- Carries two motors of a flying toy, shields their propellers, and turns by hand from level to 80° nose-down.
- Datum: middle of the tilt axle; x across, y to the tail, z up. Ground at z -30.
- Motors 7 x 16 mm at x ±36.5, front faces at z 3.6, two 0.6 mm leads each, leaving at x ±5.9. Propellers 37 mm, blades at z 5 to 8.
- Frame bearings: 5.6 mm bores, 1.2 mm long, outer faces at x ±15.
- Stops: level, faces at y -3.9, z -9.1 to -5.3; tipped, faces at y 4.4 to 6.3, z -1.6 to -2.0. Both cover x ±7 to 9.3.
- Sprung plunger from below: nose radius 0.8 mm, centre at z -4.4 at either stop, 2.5 N, 2.3 mm travel.
- Switch pin at z -2.8: hold at y -3.9 when level, free when tipped.
- Must hold against 4 mN m.
- 200,000 yearly.

The pods must never rest halfway, so the axle carries a pointed cam, 4 mm wide. Its flanks have a 32° pressure angle and push the pods away from the middle: 2.5 N x 4.4 mm x tan 32° = 6.9 mN m at each stop, above the 4 needed. Two lugs, 7.3 mm deep, meet the stops. The cam's front flank bulges to y -3.9 and presses the switch only when level.

Each rotor axis crosses the axle, so thrust doesn't try to turn it. Journals of 5.4 mm leave 0.2 mm of play, and shoulders beside the rings set 0.1 mm of end play a side.

Rings of 42 mm clear the ground by 9.2 mm when tipped. The motors snap into slotted cups, and grooves under the arms take the leads but stop at x 5, so the axle stays whole at the cam. It is all one PP injection moulding, which keeps both rotors at the same angle.

The part in FreeCAD (millimetres):

```python
"""Rear pods. Their axle turns in the frame's bearings. Its cam goes over centre on the sprung plunger, which throws the lugs onto one stop or the other."""

import math
import FreeCAD as App
import Part
from FreeCAD import Vector

REAR_X = 36.5
TILT = 80                                        # the rear pods tip forward this far to drive on the floor
DRAFT = 0.6
PRESS = 0.05
RING_D, RING_Z, RING_T, RING_BEAD = 42, (-1, 8), 0.78, 0.12
POD_DRAFT, CUP_DRAFT = 0.8, 0.7
MOTOR_D, MOTOR_L, MOTOR_TOP = 7, 16, 3.6         # 716 coreless motor
CUP_D, CUP_Z, CUP_SLOT_W, CUP_SLOT_Z = 8.8, (-13.6, 4.4), 3.8, -3.4
CUP_HOLE_R, CUP_WINDOW = 1.8, 72                 # the hole in its lip, and the angle of the lip's window over each finger
CUP_BARB, CUP_BARB_PLAY = 0.4, 0.2               # under the motor's end, and the room that lets it snap in
SPOKE_T, SPOKES_AT = 1.1, (60, -60)
ARM_W, ARM_TIP_Z, ARM_ROOT_Z = 3.2, (-1.7, 0.6), (-3.2, 2.2)  # it deepens from the cup to the ring
GROOVE_W, GROOVE_TOP = 1.4, -0.4                 # the leads' groove under arm and axle
SHOULDER_D, SHOULDER_U, END_PLAY = 7, 21.5, 0.1  # the bearings' outer faces lie this far from the rotors' axes
JOURNAL_D = 5.4
WAIST_D = 4.4
REAR_DROP_X = 5.9
LUG_X, LUG_Y, LUG_DEEP = (7, 9.3), (-4, -0.8), 7.3                                    # its two stop lugs
CAM_W, CAM_REST, CAM_ANGLE, CAM_TIP_R = 4, 4.4, 32, 0.5  # its pointed cam: width, radius to the plunger's nose at a stop, pressure angle, point
PLUNGER_T = 1.6

ORIGIN, X, Z = Vector(0, 0, 0), Vector(1, 0, 0), Vector(0, 0, 1)


def both_sides(half):
    """A closed outline from its right half, which starts and may end on the centre line."""
    return [*half, *((-p[0], *p[1:]) for p in reversed(half) if p[0])]


def outline(points, plane):
    """A face from corners (u, v) or (u, v, radius), which plane(u, v) places in space."""
    corners = [plane(*p[:2]) for p in points]
    turns = []
    for i, p in enumerate(points):
        corner = corners[i]
        if len(p) > 2:
            r = p[2]
            a = (corners[i - 1] - corner).normalize()
            b = (corners[(i + 1) % len(corners)] - corner).normalize()
            half = a.getAngle(b) / 2
            inward = (a + b).normalize()
            turns.append((corner + a * (r / math.tan(half)),
                          corner + inward * (r / math.sin(half) - r),
                          corner + b * (r / math.tan(half))))
        else:
            turns.append((corner,))
    edges = []
    for last, turn in zip([turns[-1], *turns], turns):
        edges.append(Part.LineSegment(last[-1], turn[0]).toShape())
        if len(turn) == 3:
            edges.append(Part.Arc(*turn).toShape())
    return Part.Face(Part.Wire(edges))


def span(x, y, z):
    """A rectangular wire between x and y limits, at height z."""
    return Part.makePolygon([Vector(x[0], y[0], z), Vector(x[1], y[0], z), Vector(x[1], y[1], z), Vector(x[0], y[1], z), Vector(x[0], y[0], z)])


def pad(x, y, z, draft=0.6):
    """A drafted pad or pocket that has its full size at z[0] and narrows toward z[1]."""
    d = lean(z[1] - z[0], draft)
    far = span((x[0] + d, x[1] - d), (y[0] + d, y[1] - d), z[1])
    return Part.makeLoft([span(x, y, z[0]), far], True, True)


def slab(profile, x):
    """A side outline (y, z) drawn from x[0] to x[1]."""
    return outline(profile, lambda y, z: Vector(x[0], y, z)).extrude(Vector(x[1] - x[0], 0, 0))


def rod(d, x):
    """A round bar along x, with its seam at the bottom."""
    return Part.makeCylinder(d / 2, x[1] - x[0], Vector(x[1], 0, 0), Vector(-1, 0, 0))


def waisted(x0, x1, draft):
    """The layer between two x, drafted up and down from a parting at z = 0."""
    d = lean(8, draft)
    profile = [(x0, 0), (x0 + d, -8), (x1 - d, -8), (x1, 0), (x1 - d, 8), (x0 + d, 8)]
    return outline(profile, lambda x, z: Vector(x, 25, z)).extrude(Vector(0, -50, 0))


def turned(profile, seam=0):
    """A profile (r, z) revolved about the z axis, with its seam at this angle."""
    return outline(profile, lambda r, z: Vector(r, 0, z)).revolve(ORIGIN, Z, 360).rotated(ORIGIN, Z, seam)


def pair(shape):
    return [shape, shape.mirror(ORIGIN, X)]


def lean(high, draft=DRAFT):
    return abs(high) * math.tan(math.radians(draft))


def cup_cores():
    """A motor cup's bore as two sets of sectors without undercuts: those that open upward, over the fingers' barbs, and those that open downward, under the lip's three tabs."""
    bore, end, grip, (low, top) = (MOTOR_D - PRESS) / 2, MOTOR_TOP - MOTOR_L - CUP_BARB_PLAY, 1.5, CUP_Z
    barb, flare = MOTOR_D / 2 - CUP_BARB, bore + lean(MOTOR_L - grip)

    def window(z, inset):
        half = math.radians(CUP_WINDOW / 2)
        tip = inset / math.sin(half)
        wide = (CUP_D - tip) * math.tan(half)
        return Part.makePolygon([Vector(tip, 0, z), Vector(CUP_D, -wide, z), Vector(CUP_D, wide, z), Vector(tip, 0, z)])

    blade = Part.makeLoft([window(top, 0), window(low, lean(top - low))], True, True)
    blades = [blade.rotated(ORIGIN, Z, a) for a in (0, 120, 240)]

    room = turned([(1, end), (bore, end), (bore, end + grip), (flare, top), (1, top)], seam=180)
    hole = Part.makeCone(CUP_HOLE_R - lean(top - end), CUP_HOLE_R, top - end, Vector(0, 0, end))
    upward = hole.fuse([room.common(b) for b in blades])

    downward = turned([(1, low), (flare, low), (bore, MOTOR_TOP - grip), (bore, MOTOR_TOP), (1, MOTOR_TOP)]).cut(blades)
    downward = downward.fuse(turned([(0, end), (barb, end), (barb, end - 0.25), (MOTOR_D / 2 + 0.05, low), (0, low)], seam=180))
    return upward, downward


def pod():
    """Guard ring, spokes and motor cup, with the shoulder that leads into the axle."""
    low, high = RING_Z
    outer = RING_D / 2 - RING_BEAD + lean(high - 1.4, POD_DRAFT)
    inner, cup = outer - RING_T, CUP_D / 2

    def vane(thickness, draft, profile):
        side = outline(profile, lambda x, z: Vector(x, 2, z)).extrude(Vector(0, -4, 0))
        return waisted(-thickness / 2, thickness / 2, draft).rotated(ORIGIN, Z, 90).common(side)

    spoke = vane(SPOKE_T, 2, [(cup - 0.5, -3), (inner + 0.3, low + 0.2), (inner + 0.3, 1.8), (cup - 0.5, 0.3)])
    arm = vane(ARM_W, DRAFT, [*((0.7 - cup, z) for z in ARM_TIP_Z), *((-inner - 0.3, z) for z in reversed(ARM_ROOT_Z))])
    ring = turned([(inner, 0), (inner + 0.05, low, 0.2), (outer - 0.05, low, 0.2), (outer, 0), (RING_D / 2 - RING_BEAD, high - 1.4),
                   (RING_D / 2, high - 1.1), (RING_D / 2 - 0.04, high, 0.3), (inner + lean(high, POD_DRAFT), high, 0.3)], seam=180)
    holder = turned([(0, CUP_Z[0]), (cup - lean(CUP_Z[0], CUP_DRAFT), CUP_Z[0]), (cup, 0), (cup - lean(CUP_Z[1]), CUP_Z[1], 0.35), (0, CUP_Z[1])])
    shoulder = rod(SHOULDER_D, (END_PLAY - SHOULDER_U, -inner - 0.15))
    guard = ring.fuse([holder, arm, *(spoke.rotated(ORIGIN, Z, a) for a in SPOKES_AT), shoulder])
    # The motor goes in from below, against the tabs that take its thrust, and the cup's three fingers snap under its end.
    for core in cup_cores():
        guard = guard.cut(core)
    slot = slab(both_sides([(CUP_SLOT_W / 2 + 0.2, CUP_Z[0] - 1), (CUP_SLOT_W / 2, CUP_SLOT_Z, 0.6)]), (-cup - 1, -2))
    return guard.cut([slot.rotated(ORIGIN, Z, a) for a in (0, 120, 240)])


def pod_pair(x, axle, middle):
    """Two pods moulded on one axle, whose middle is the origin; the leads' grooves run in from the cups and core the axle out."""
    end = x - CUP_D / 2 - 0.2
    right, left = pair(pod())
    both = axle.fuse([right.translated(Vector(x, 0, 0)), left.translated(Vector(-x, 0, 0))])
    for ends in ((-end, -middle), (middle, end)):
        both = both.cut(pad(ends, (-GROOVE_W / 2 - 0.05, GROOVE_W / 2 + 0.05), (GROOVE_TOP - 3.4, GROOVE_TOP), draft=1))
    return both.removeSplitter()


def cam_flank(a, way):
    """Where the plunger's nose touches a flank of the cam, a degrees from its point, with the pods level. The nose's centre runs on a spiral of one pressure angle."""
    slope, at = math.radians(CAM_ANGLE), math.radians(way * a - TILT / 2)
    reach = CAM_REST * math.exp(math.radians(TILT / 2 - a) * math.tan(slope))
    down = lambda angle: Vector(0, math.sin(angle), -math.cos(angle))
    return down(at) * reach - down(at + way * slope) * (PLUNGER_T / 2)


def tilt_cam():
    """The pointed cam under the rear axle's middle."""
    start = next(a / 10 for a in range(100) if cam_flank(a / 10, 1).y > cam_flank(a / 10, -1).y + 0.1)
    front, back = ([cam_flank(a, way) for a in (start, TILT / 4, TILT / 2)] for way in (-1, 1))
    point = (front[0] + back[0]) * 0.5

    # The flanks mirror each other about the line from the axle to the point, so the point's rounding is centred on it.
    axis = Vector(point).normalize()
    flanks = [Part.Circle(point, *side[1:]) for side in (front, back)]
    centre, radius = flanks[1].Center, flanks[1].Radius
    along = centre.dot(axis)
    tip = axis * (along + math.sqrt((radius - CAM_TIP_R) ** 2 - (centre - axis * along).Length ** 2))
    front_end, back_end = (f.Center + (tip - f.Center).normalize() * f.Radius for f in flanks)

    rest = Part.makePolygon([front[2], cam_flank(TILT / 2 + 8, -1), Vector(0, -1.2, 1.6), Vector(0, 1.9, -0.6), cam_flank(TILT / 2 + 8, 1), back[2]])
    profile = Part.Wire([
        Part.Arc(front_end, front[1], front[2]).toShape(),
        *rest.Edges,
        Part.Arc(back[2], back[1], back_end).toShape(),
        Part.Arc(back_end, tip + axis * CAM_TIP_R, front_end).toShape(),
    ])
    cam = Part.Face(profile).extrude(Vector(2 * CAM_W, 0, 0)).translated(Vector(-CAM_W, 0, 0))
    return cam.common(waisted(-CAM_W / 2, CAM_W / 2, 1))


face, middle = REAR_X - SHOULDER_U, REAR_DROP_X - 0.9
front, back = LUG_Y
lug = slab([(front, 0), (front + lean(LUG_DEEP), -LUG_DEEP, 0.4), (back - lean(LUG_DEEP), -LUG_DEEP, 0.4), (back, 0), (-1.5, 1.9)], (0, 12))
lug = lug.common(waisted(*LUG_X, 1))
axle = rod(WAIST_D, (-face, face)).fuse([*pair(rod(JOURNAL_D, (middle + 0.3, face + 0.5))), tilt_cam(), *pair(lug)])

result = pod_pair(REAR_X, axle, middle)
Part.show(result)
```
